Please design the anticlockwise propeller (seen from above) for a 25 g quadcopter with four rotors; two of them turn this way, so 400,000 a year.

Heights are from the aircraft's feet, on the rotor's axis. The motor's plain 0.8 mm shaft rises from z 18.3 to 23.3. A motor clip stands up to z 19.3, out to radius 3.8. The guard ring round the rotor has an inner radius of 16.4 at z 18, flaring to 17.7 at z 22.2. Struts below rise from z 16.6 at radius 9 to z 18.7 at the ring.

In hover it gives 0.061 N at about 25,000 rpm for 0.33 mN m. At full throttle it turns at 35,000 rpm. A stalled motor gives 1.2 mN m. Customers push it on and pull it off, and the motor's seat holds 24 N. It will hit fingers and furniture.

Nylon suits blades that strike things, and it keeps a press fit. Three blades reach a radius of 15.5 mm, which leaves at least 0.8 mm to the ring. Their pitch falls from 35 degrees near the hub to 20 at the tip.

They are 0.68 mm thick at the root and 0.62 at the tip, just above the 0.6 mm that our moulder fills, with edges of about 0.25. A blade weighs about 0.05 g, centred 8.5 mm out, so 35,000 rpm pulls on it with about 6 N. Over some 2.3 mm² at the hub that is under 3 MPa; impact matters more.

The shaft enters 4.6 mm. A 0.9 mm relief guides it, and only the top 1.4 mm, bored 0.75, grips. I estimate 11 N to pull it off, to be tested. The bore's band runs from 0.71 to 0.77, and the grip grows with the interference: 0.09 mm instead of 0.05 makes it about 20 N, which is under the seat's 24 N, and 0.03 mm leaves 6.7 N. A grip of 2.5 mm would take about 36 N at the tight end, 12 N more than the seat holds, and a tight propeller would pull the motor out. At 0.4 mm radius 20 N carries 8 mN m and 6.7 N carries 2.7, both above stall.

The model, in build123d:

```python
"""Propeller B."""

import functools
import math
from build123d import *

DRAFT = 1
MOTOR_L = 15
MOTOR_Z = 3.3
SHAFT_D = 0.8
SHAFT_OUT = 5
MOTOR_TOP = MOTOR_Z + MOTOR_L
SHAFT_TOP = MOTOR_TOP + SHAFT_OUT
HUB_Z0, HUB_Z1, HUB_R, NECK_R, BULB_Z = 18.7, 26.5, 2, 1.35, 21.2
HUB_TOP_R, DOME_H, DIMPLE_D, DIMPLE_H = 0.7, 2.4, 0.6, 0.12
HUB_BORE = SHAFT_D - 0.05
HUB_GRIP, HUB_RELIEF = 1.4, SHAFT_D + 0.1  # only the top of the bore grips: about 11 N to pull off at this bore, and about 20 N at 0.71, the tight end of its band, which is less than holds the motor in its seat
BLADES = 3
BLADE = [(1, 1, 24, -1, 22.2), (3, 2.3, 24.1, -1.9, 21.1), (6, 3.3, 23.9, -2.7, 20.2), (9, 3.3, 23.2, -3, 19.9), (12, 2.6, 22.4, -3, 19.9), (14.2, 1.9, 21.8, -2.9, 20), (15.3, 1.3, 21.5, -2.5, 20.1)]
BLADE_SECTION = [(0, 0.4), (0.1, 0.85), (0.3, 1), (0.65, 1), (0.87, 0.85), (1, 0.35)]  # share of the chord, share of the thickness: the edges run out to 0.25
BLADE_ROOT_T, BLADE_TIP_T, CAMBER = 0.68, 0.62, 0.06


def tan(degrees):
    return math.tan(math.radians(degrees))


def peg(x, y, d, z0, z1, taper=DRAFT):
    """A drafted round boss or core pin that has this diameter at z0 and narrows toward z1, up or down."""
    with BuildPart() as pin:
        with BuildSketch(Plane.XZ):
            Polygon((0, z0), (d / 2, z0), (d / 2 - abs(z1 - z0) * tan(taper), z1), (0, z1), align=None)
        revolve(axis=Axis.Z)
    return pin.part.moved(Pos(x, y))


def camber_line(station):
    """Leading edge, middle and trailing edge of a blade's section."""
    _, s0, z0, s1, z1 = station
    return (s0, z0), ((s0 + s1) / 2, (z0 + z1) / 2 + CAMBER * (s0 - s1)), (s1, z1)


@functools.cache
def make_propeller_b():
    """Turns anticlockwise, seen from above."""
    with BuildPart() as propeller:
        with BuildPart(mode=Mode.PRIVATE) as blade:
            for station in BLADE:
                lead, middle, trail = camber_line(station)
                camber, chord = Edge.make_three_point_arc(lead, middle, trail), math.dist(lead, trail)
                full = BLADE_ROOT_T + (BLADE_TIP_T - BLADE_ROOT_T) * station[0] / BLADE[-1][0]
                with BuildSketch(Plane.YZ.offset(station[0])):
                    with BuildLine():
                        skins = [Spline(*[camber @ at + (0, up * share * full * chord / (lead[0] - trail[0])) for at, share in BLADE_SECTION]) for up in (0.5, -0.5)]
                        for end in (0, 1):
                            Line(skins[0] @ end, skins[1] @ end)
                    make_face()
            loft()
        with BuildSketch(Plane.XZ):
            with BuildLine():
                side = Polyline((0, HUB_Z0), (NECK_R - 0.1, HUB_Z0), (NECK_R, BULB_Z - 0.5), (HUB_R - 0.05, BULB_Z), (HUB_R, HUB_Z1 - DOME_H))
                TangentArc(side @ 1, (HUB_TOP_R, HUB_Z1), tangent=(0, 1))
                Polyline((HUB_TOP_R, HUB_Z1), (0, HUB_Z1), (0, HUB_Z0))
            make_face()
        revolve(axis=Axis.Z)
        with PolarLocations(0, BLADES):
            add(blade.part)
        with BuildSketch(Plane.XZ):  # a lead-in, a relief that guides the shaft, and the press fit above it
            grip_z = SHAFT_TOP - HUB_GRIP
            Polygon((0, HUB_Z0), (HUB_RELIEF / 2 + 0.15, HUB_Z0), (HUB_RELIEF / 2, HUB_Z0 + 0.3), (HUB_RELIEF / 2, grip_z - 0.3), (HUB_BORE / 2, grip_z), (HUB_BORE / 2, SHAFT_TOP), (0, SHAFT_TOP), align=None)
        revolve(axis=Axis.Z, mode=Mode.SUBTRACT)
        add(peg(0, 0, DIMPLE_D, HUB_Z1, HUB_Z1 - DIMPLE_H, 20), mode=Mode.SUBTRACT)
    return propeller.part


result = make_propeller_b()
```
